Design the shaft that joins an electric motor to a boat propeller. Positions are in mm from the aft face of the rear bearing, forward positive.

- Rear bearing 10 x 26 x 8, at 0 to 8; it takes all thrust.
- Front bearing 10 x 22 x 6, at 92.9 to 98.9; it floats. The shaft may reach 100.
- Motor rotor, 12 mm bore, at 49 to 87, slid on from the front and bonded.
- Two lip seals for a 10 mm shaft, at -18 to -4.
- Casing bore of 11 mm, at -23 to -18.
- Propeller hub, 8 mm bore, at -90 to -62, with a 2 mm thrust washer (8 x 16) ahead of it, a 3 mm cross pin at -64.5, and behind it a 1.6 mm washer and an M6 locknut 7 mm high.
- Fixed grating at -102.

Peak torque is 3 N m, thrust 190 N either way, speed up to 5,500 rpm, in sea water aft of the seals. 1,000 a year.

Sea water and running seals call for stainless 316, turned from both ends and ground on the journals, seal track and rotor seat.

The diameters step down from a 14 mm middle, so everything slides on from its own end. The rotor stops against the shoulder at 49. The rear bearing comes from aft, over a 9.96 mm seal track and a 9.85 mm neck, and only presses on its 10.006 mm journal. There it sits between the 14 mm shoulder and a circlip groove. Ahead thrust loads that groove's 0.18 mm wall: 190 N / 5.53 mm² = 34.4 MPa.

The propeller seat is 7.9 mm, with a shoulder at -60 for the thrust washer. The pin hole is the weakest section in torsion: 3 N m / 65.6 mm³ = 45.7 MPa, well under yield. The M6 thread behind it carries clamping force but no drive torque. It ends at -100, past the nut and 2 mm clear of the grating.

CAD program (FreeCAD, mm):

```python
"""Shaft along z, which points forward; the aft face of the rear bearing, the brief's zero, lies at z = 114."""

import FreeCAD as App
import Part
from FreeCAD import Vector

LEG_END = 229
GASKET_FITTED = 1.6
HUB_TO = 52
HUB_BORE = 8
PIN_D = 3
PIN_Z = 49.5
BULKHEAD_THICK = 13
SPIGOT_LENGTH = 8
BULKHEAD_FRONT = LEG_END - GASKET_FITTED
BULKHEAD_BACK = BULKHEAD_FRONT - BULKHEAD_THICK
SPIGOT_END = BULKHEAD_BACK - SPIGOT_LENGTH
STACK_FROM = 163
JOURNAL_D, ROTOR_SEAT_D, SHAFT_D, SEAL_TRACK_D, NECK_D, PROP_SEAT_D, PROP_THREAD = 10, 12, 14, 9.96, 9.85, 7.9, 6
SHAFT_END, THREAD_END, TRACK_FROM = 14, 25, 82
BEARING_FIT = 0.006
ROTOR_PLAY = 0.03  # the rotor slides on, and retaining compound fills the gap
FRONT_BEARING, REAR_BEARING, REAR_BEARING_Z = (10, 22, 6), (10, 26, 8), 114  # 6900 and 6000
SHAFT_CLIP = (9.6, 1, 1.8, 3.3)
CIRCLIP_PLAY = 0.1
FRONT_BEARING_Z, REAR_SHOULDER = SPIGOT_END + 0.5, REAR_BEARING_Z + REAR_BEARING[2]
SHAFT_TIP = FRONT_BEARING_Z + FRONT_BEARING[2]
TRACK_TO = REAR_BEARING_Z - SHAFT_CLIP[1] - CIRCLIP_PLAY
RELIEF_WIDTH, RELIEF_DEPTH = 2.5, 0.8
THRUST_WASHER = (HUB_BORE, 16, 2)
PROP_SHOULDER = HUB_TO + THRUST_WASHER[2]

journal, seat, thread = (JOURNAL_D + BEARING_FIT) / 2, (ROTOR_SEAT_D - ROTOR_PLAY) / 2, PROP_THREAD / 2
root, relief_end = thread - RELIEF_DEPTH, THREAD_END + RELIEF_WIDTH
points = [(0, SHAFT_END), (root, SHAFT_END), (thread, SHAFT_END + RELIEF_DEPTH), (thread, THREAD_END), (root, THREAD_END), (root, relief_end),
          (PROP_SEAT_D / 2 - 0.5, relief_end), (PROP_SEAT_D / 2, relief_end + 1), (PROP_SEAT_D / 2, PROP_SHOULDER),
          (NECK_D / 2 - 0.25, PROP_SHOULDER), (NECK_D / 2, PROP_SHOULDER + 1), (NECK_D / 2, TRACK_FROM - 1), (SEAL_TRACK_D / 2, TRACK_FROM),
          (SEAL_TRACK_D / 2, TRACK_TO), (SHAFT_CLIP[0] / 2, TRACK_TO), (SHAFT_CLIP[0] / 2, REAR_BEARING_Z), (journal, REAR_BEARING_Z),
          (journal, REAR_SHOULDER), (SHAFT_D / 2, REAR_SHOULDER), (SHAFT_D / 2, STACK_FROM), (seat, STACK_FROM), (seat, FRONT_BEARING_Z - 1),
          (seat - 0.3, FRONT_BEARING_Z), (journal, FRONT_BEARING_Z), (journal, SHAFT_TIP - 0.5), (journal - 0.5, SHAFT_TIP), (0, SHAFT_TIP)]
profile = Part.Face(Part.makePolygon([Vector(r, 0, z) for r, z in points + points[:1]]))
shaft = profile.revolve(Vector(0, 0, 0), Vector(0, 0, 1), 360)
pin_hole = Part.makeCylinder(PIN_D / 2, JOURNAL_D, Vector(-JOURNAL_D / 2, 0, PIN_Z), Vector(1, 0, 0))
shaft = shaft.cut(pin_hole)

result = shaft
Part.show(result)
```
